The electronics box on a servo motor needs its outer cover, which also holds two connectors. Depth is measured outward from the joint with the box, z from the motor's rear face, y across from the middle; all in mm.

- Box: y ±28.6, z 0 to 55.5. Its inner faces are at y ±26.8, z 53.5 and z 1.5.
- Screws: M2.5 x 8 at y ±24.3, z 12.4 and 49.4, into threads 5.6 deep.
- Connectors: D-subs at z 8.9 and 29.2, flange faces at depth 5.8. The larger shell is 26.05 x 9.16 and stands 5.9 beyond its flange. 4-40 posts at y ±16.66 clamp the flanges.
- Lamps: 3 across, at y ±16.66, z 19.05.
- Capacitors: above z 41, up to depth 9.
- Boards: the connectors' board lies at depth 0.6 to 1.8, from z 2.4 to 40.6. It is y ±26 wide, but only ±20 below z 17. A second board lies in the box, its outer face 3.7 inside the joint.

The connectors are soldered to a board that may sit a few tenths off. Plugging forces pass through the posts. Dry rooms; 10,000 a year.

Two depths settle the shape. The connector flanges lie at 5.8, and a wall of 1.5 puts the cover's face at 7.3. That leaves 4.4 of shell standing out for the plug; a thicker wall would take from it. The capacitors need more, so the cover steps up to 10.9 at z 37.7, just past the upper connector's flange.

A die casting in A380 gives both levels and all openings in one shot, and metal stands up to the clamped posts.

Both D-shaped openings are sized for the larger shell, with about 0.8 all round. Post and lamp holes have about 0.3 a side. The board can therefore sit slightly off without forcing its solder joints.

Six lugs reach 3.2 into the box with 0.3 of play: two at its ceiling, two at its sides, two at its floor. Their tapered ends steer the cover on. Four bosses hold 3.2 under each screw head, so 4.8 of thread engages.

The model, in build123d:

```python
"""Side cover."""

import math
from functools import cache
from build123d import *

FRAME = 57.2  # NEMA 23 flange
HALF = FRAME / 2
LENGTH = 58.4
BOX_TOP = 55.5
COVER_SEAM = 0.3
COVER_LOW, COVER_HIGH, COVER_STEP = 7.3, 10.9, 37.7
COVER_R, COVER_SIDE_R = 2.2, 1.2
COVER_TOP, COVER_TOP_DRAFT = BOX_TOP - 0.3, 3
COMBO_Z = 8.9  # the 7W2 connector
SIGNAL_Z = COMBO_Z + 20.3  # the 15-pin connector
WALL = 1.5
DRAFT_OUT, DRAFT_IN = 1.5, 2.5  # degrees
BOX_WALL = 1.8
BOX_CEILING = BOX_TOP - 2
LUG_REACH, LUG_LEAD, LUG_T, LUG_PLAY = 3.2, 1.2, 2, 0.3  # the cover's lugs steer it into its place on the box
CLEAR_D = 2.9
COUNTERBORE_D = 5.1
GRIP = 3.2  # under the screw heads
COVER_SCREW_Y, COVER_SCREW_Z = 24.3, (12.4, 49.4)
COVER_SCREWS = [(i * COVER_SCREW_Y, z) for z in COVER_SCREW_Z for i in (-1, 1)]
BOARD_NARROW = 20
CONTROL_TOP = 40.6
DSUB_POSTS = 33.32
DSUB_MALE = (26.05, 9.16)
UNC_D = 2.85
DSUB_ROOM, FLOAT = 0.85, 0.4  # the cut-outs pass the larger shell, even when its board sits a few tenths off
DSUB_LOCKS = [(-DSUB_POSTS / 2, 0), (DSUB_POSTS / 2, 0)]
JACK_POSTS = [(x, z) for z in (COMBO_Z, SIGNAL_Z) for x, _ in DSUB_LOCKS]
LAMPS = [(x, (COMBO_Z + SIGNAL_Z) / 2) for x, _ in DSUB_LOCKS]
LAMP_D = 3


def lean(depth, degrees):
    return depth * math.tan(math.radians(degrees))


def rounded(corners):
    """A polygon through corners (x, y) or (x, y, radius)."""
    with BuildSketch() as shape:
        Polygon(*[corner[:2] for corner in corners], align=None)
        for x, y, *radius in corners:
            if any(radius):
                fillet(shape.vertices().sort_by_distance((x, y, 0))[0], radius[0])
    return shape.sketch


def both_sides_of_y(corners):
    return corners + [(-x, y, *radius) for x, y, *radius in reversed(corners)]


def turned(corners):
    """A body of revolution about z through corners (r, z) or (r, z, radius)."""
    with BuildPart() as body:
        revolve(Plane.XZ * rounded(corners), Axis.Z)
    return body.part


def cored_counterbore(height):
    """A cast screw hole from a joint face at z = 0, with a counterbore from GRIP up."""
    return turned([(0, 0), (CLEAR_D / 2 + lean(GRIP, DRAFT_IN), 0), (CLEAR_D / 2, GRIP), (COUNTERBORE_D / 2, GRIP),
                   (COUNTERBORE_D / 2 + lean(height - GRIP, DRAFT_OUT), height), (0, height)])


def dee(size, grow=0):
    """The outline of a D-sub shell, with its wide side up."""
    width, height, radius = size[0] + 2 * grow, size[1] + 2 * grow, 2.6 + grow
    wide = width / 2 - radius + radius / math.tan(math.radians(40))
    return rounded(both_sides_of_y([(wide - lean(height, 10), -height / 2, radius), (wide, height / 2, radius)]))


def cover_block(inset, draft, edge_r, side_r):
    """The side cover's outside, or with an inset its inside. It lies on z = 0, with y along the shaft."""
    top, low, high, step = COVER_TOP - inset, COVER_LOW - inset, COVER_HIGH - inset, COVER_STEP + inset
    with BuildPart() as block:
        extrude(Plane.YZ * rounded([(inset, 0), (top, 0), (top - lean(high, COVER_TOP_DRAFT), high, edge_r), (step + 0.5, high, side_r + 0.1),
                                    (step - 0.5, low, 1.2), (inset + lean(low, draft), low, edge_r)]), amount=HALF, both=True)
        extrude(Plane.XZ * rounded(both_sides_of_y([(HALF - inset, 0), (HALF - inset - lean(COVER_HIGH, draft), COVER_HIGH)])), amount=FRAME, both=True, mode=Mode.INTERSECT)
        fillet([e for e in block.edges() if abs(e.center().X) > HALF / 2 and e.center().Z > 0.1], side_r)
    return block.part


@cache
def cover_room():
    """The inside of the side cover, between its four screw bosses."""
    boss = COUNTERBORE_D / 2 + 1.2
    inner, (low, high) = COVER_SCREW_Y - boss, COVER_SCREW_Z
    with BuildPart() as room:
        add(cover_block(WALL, 2, 0.55, 0.5))
        with BuildPart(mode=Mode.SUBTRACT):
            with BuildSketch():
                for side in (-1, 1):
                    add(rounded([(side * inner, low - boss, 3), (side * FRAME, low - boss), (side * FRAME, low + boss), (side * inner, low + boss, 3)]))
                    add(rounded([(side * inner, high - boss, 3), (side * FRAME, high - boss), (side * FRAME, LENGTH), (side * inner, LENGTH)]))
            extrude(amount=COVER_HIGH, taper=-2)
        fillet([edge for edge in room.edges(Select.NEW) if edge.bounding_box().max.Z > 0.1], 0.5)
    return room.part


def cover_lug(height):
    """A rib on the cover's wall, which lies toward +y; its end reaches past the joint into the box."""
    top, straight = height - WALL + 0.2, LUG_REACH - LUG_LEAD
    with BuildPart() as lug:
        extrude(Plane.YZ * rounded([(-LUG_T, -LUG_REACH), (-LUG_LEAD, -LUG_REACH), (-lean(straight, DRAFT_IN), -straight), (0, 0), (1, 0), (0.6, top),
                                    (-LUG_T - lean(LUG_REACH + top, 2), top)]), amount=2, both=True)
        extrude(Plane.XZ * rounded(both_sides_of_y([(1.1, -LUG_REACH), (1.1 + lean(LUG_REACH + top, 2), top)])), amount=3, both=True, mode=Mode.INTERSECT)
    return lug.part


with BuildPart() as cover:
    add(cover_block(0, DRAFT_OUT, COVER_R, COVER_SIDE_R))
    fillet(cover.faces().sort_by(Axis.Z)[0].edges(), COVER_SEAM)
    add(cover_room(), mode=Mode.SUBTRACT)
    for side in (-1, 1):  # six lugs locate it on the box's ceiling, sides and floor
        with Locations((side * 17, BOX_CEILING - LUG_PLAY), Location((side * (HALF - BOX_WALL - LUG_PLAY), CONTROL_TOP + 3), -90 * side)):
            add(cover_lug(COVER_HIGH))
        with Locations(Location((side * (BOARD_NARROW + 3), WALL + LUG_PLAY), 180)):
            add(cover_lug(COVER_LOW))
    with BuildSketch(Plane.XY.offset(COVER_LOW - WALL)):
        with Locations((0, COMBO_Z), (0, SIGNAL_Z)):
            add(dee(DSUB_MALE, DSUB_ROOM))
        with Locations(*JACK_POSTS):
            Circle(UNC_D / 2 + FLOAT)
        with Locations(*LAMPS):
            Circle(LAMP_D / 2 + FLOAT)
    extrude(amount=WALL, taper=DRAFT_IN, mode=Mode.SUBTRACT)
    with Locations(*COVER_SCREWS):
        add(cored_counterbore(COVER_HIGH), mode=Mode.SUBTRACT)

result = cover.part
```
